On the wrist of an air-driven glove, a small case holds the block that splits one hose into five tubes. You design its upper half. Datum: case centre, y toward the fingers, z from the cuff.

- Lower half ends at z = 10. Its rim is straight at y = -17, bulges from x = ±28 to ±31.5 at the sides, and rises from y = 15.5 to a blunt peak near 20. Corners R4.5; a 2.6 mm half-round rib at (-30.8, 3).
- Two 2.2 mm screws come from below at (±27, -1), up to z = 14.7.
- The block is 45.5 x 7 mm, centred at y = -4.5, top at z = 14.45. It rests on the lower half and must not lift or shift when the hose is tugged with 50 N toward the wrist.
- 6 mm tubes leave in front at x = -19.5, -7, 6.5 and, slanting, 22.5, with their axes near z = 12; behind at -19.8, near z = 10. The 6 mm hose leaves behind at 19.5, z = 10; its 6.8 mm ferrule ends inside the case, at y = -13.
- A 0.3 mm face film lies flush on top.
- 20,000 a year.

This half closes the case and also locks the block. ABS is moulded as an open half shell, with 1.8 mm walls and 3° of draft on the sides. It is 8 mm high, which clears the block and leaves room for ribs above it.

Three saddle ribs at x = -13, 0 and 13 straddle the block. They stop 0.1 mm above it, and their legs stand about 0.2 mm from its sides at the top. A tug on the hose therefore goes into the ribs and not into the tubes, but not evenly: the hose pulls at x = 19.5, outside all three, so 50 N puts 62.5 N on the rear leg at x = 13 and 12.5 N on the front leg at x = -13.

That rear leg therefore runs back to the rear wall, which makes it about 7 mm deep. The hose pulls below it and tilts the block, so the push moves down the leg; at half its height, 2 mm from the root, it bends the 1.1 x 7 mm section with 14 MPa, and ABS yields at about 40 MPa. A leg 3.4 mm deep, like the others, would see 59 MPa there.

The screw bosses are 4.8 mm across and webbed to the side walls. The screws reach 4.7 mm into them. Notches in the front and rear walls let the tubes out, the slanting one through a wider gap of 10.5 mm.

The top has a 0.3 mm recess inside a rim about 1.6 mm wide, which sets the film flush and protects its edge.

The model, in build123d:

```python
"""Manifold lid."""

import math
from build123d import *

DRAFT = 1
SHUT_OFF = 3  # draft where steel shuts on steel
TUBE_D = 6
FERRULE_D = 6.8
PAD_T = 1
CASE_SPLIT, CASE_TOP, CASE_WALL, CASE_RIM = 10, 18, 1.8, 2
CASE_HALF_W, CASE_CORNER_X, CASE_Y, CASE_SHOULDER_Y, CASE_R = 31.5, 28, (-17, 21), 15.5, 4.5
GABLE_R, SIDE_RIB, SIDE_RIB_D = 40, (-30.8, 3), 2.6
CASE_SCREWS = ((-27, -1), (27, -1))
FILM_T = 0.3
GALLERY_W = 7
GALLERY_H = 7.6
GALLERY_WALL = 1.3
GALLERY_Y = -4.5
PORT_PITCH = 13
PORTS_X = [(k - 1.5) * PORT_PITCH for k in range(4)]
SMALL_PILOT = 1.75
SMALL_BOSS = 4.8


def spun(points, plane=Plane.XZ):
    """The solid that an outline of (radius, length) sweeps about the plane's y axis."""
    with BuildPart(mode=Mode.PRIVATE) as part:
        with BuildSketch(plane):
            Polygon(*points, align=None)
        revolve(axis=Axis(plane.origin, plane.y_dir))
    return part.part


GALLERY_TOP = GALLERY_H / 2 - GALLERY_WALL / 2
CASE_NOTCHES = [(-19.5, 8), (-7, 7.5), (6.5, 7.5), (22.5, 10.5)]  # where the finger tubes leave: x, width


def case_outline(inset=0):
    low, high = CASE_Y
    with BuildSketch(mode=Mode.PRIVATE) as outline:
        with BuildLine():
            Line((-CASE_CORNER_X, low), (CASE_CORNER_X, low))
            for side in (-1, 1):
                ThreePointArc((side * CASE_CORNER_X, low), (side * CASE_HALF_W, (low + CASE_SHOULDER_Y) / 2), (side * CASE_CORNER_X, CASE_SHOULDER_Y))
            Polyline((-CASE_CORNER_X, CASE_SHOULDER_Y), (0, high), (CASE_CORNER_X, CASE_SHOULDER_Y))
        make_face()
        fillet(outline.vertices().filter_by(lambda v: abs(v.X) > CASE_CORNER_X - 1), CASE_R)
        fillet(outline.vertices().sort_by(Axis.Y)[-1], GABLE_R)
        if inset:
            offset(amount=-inset)
    return outline.sketch.face()


def case_body(side, inset=0):
    """The lid's (1) or the base's (-1) solid from the split, or its room."""
    depth = (CASE_TOP - CASE_SPLIT if side > 0 else CASE_SPLIT - PAD_T) - inset
    with BuildPart(mode=Mode.PRIVATE) as body:
        with BuildSketch(Plane.XY.offset(CASE_SPLIT)):
            add(case_outline(inset))
        extrude(amount=side * depth, taper=SHUT_OFF)
        fillet(body.edges().group_by(Axis.Z)[-1 if side > 0 else 0], 0.5 if inset else 1)
    return body.part


def add_case_notches():
    with BuildSketch(Plane.XZ.offset(-CASE_SHOULDER_Y + 4.5)) as front:
        for x, width in CASE_NOTCHES:
            with Locations((x, CASE_SPLIT + 1.2)):
                RectangleRounded(width, TUBE_D + 3, TUBE_D / 2)
    extrude(front.sketch, amount=-10, mode=Mode.SUBTRACT)
    with BuildSketch(Plane.XZ.offset(-CASE_Y[0] - 4)) as rear:
        with Locations((PORTS_X[0] - 0.3, CASE_SPLIT)):
            RectangleRounded(TUBE_D + 1.6, TUBE_D + 1.6, TUBE_D / 2 + 0.5)
        with Locations((PORTS_X[-1], CASE_SPLIT)):
            Circle(FERRULE_D / 2 + 0.15)
    extrude(rear.sketch, amount=6, mode=Mode.SUBTRACT)


def add_post(centres, diameter, root, tip, mode=Mode.ADD, draft=DRAFT):
    """Round bosses or holes that measure diameter at tip and widen toward root."""
    wide = diameter / 2 + abs(tip - root) * math.tan(math.radians(draft))
    with Locations(*centres):
        add(spun([(0, root), (wide, root), (diameter / 2, tip), (0, tip)]), mode=mode)


def add_rib(centre, length, width, root, tip, mode=Mode.ADD, draft=0.6):
    """A rib that measures length by width at tip and thickens toward root."""
    with BuildSketch(Plane.XY.offset(tip)) as crest:
        with Locations(centre):
            Rectangle(length, width)
    extrude(crest.sketch, amount=root - tip, taper=-draft, mode=mode)


ceiling = CASE_TOP - CASE_WALL
with BuildPart() as lid:
    add(case_body(1))
    add_post([SIDE_RIB], SIDE_RIB_D, CASE_SPLIT, CASE_TOP - 2)
    add(case_body(1, CASE_WALL), mode=Mode.SUBTRACT)
    add_post(CASE_SCREWS, SMALL_BOSS, ceiling + 0.5, CASE_SPLIT)
    for x, y in CASE_SCREWS:  # each boss is webbed to the wall
        add_rib((x + math.copysign(1.6, x), y), 3.2, SMALL_BOSS - 0.6, ceiling + 0.5, CASE_SPLIT)
    for x, back in ((-PORT_PITCH, 0), (0, 0), (PORT_PITCH, 4.5)):  # saddles that hold the distributor down, and against the hose's pull
        # beside the hose, the rear leg runs back into the wall
        add_rib((x, GALLERY_Y - back / 2), 1.1, GALLERY_W + 7 + back, ceiling + 0.5, CASE_SPLIT + 0.5)
        add_rib((x, GALLERY_Y), 3, GALLERY_W + 0.2, CASE_SPLIT, CASE_SPLIT + GALLERY_TOP + GALLERY_WALL + 0.1, Mode.SUBTRACT, SHUT_OFF)
    add_case_notches()
    add_post(CASE_SCREWS, SMALL_PILOT, CASE_SPLIT, ceiling, Mode.SUBTRACT, 0.5)
    with BuildSketch(Plane.XY.offset(CASE_TOP)):
        add(case_outline(CASE_RIM))
    extrude(amount=-FILM_T, mode=Mode.SUBTRACT)

result = lid.part
```
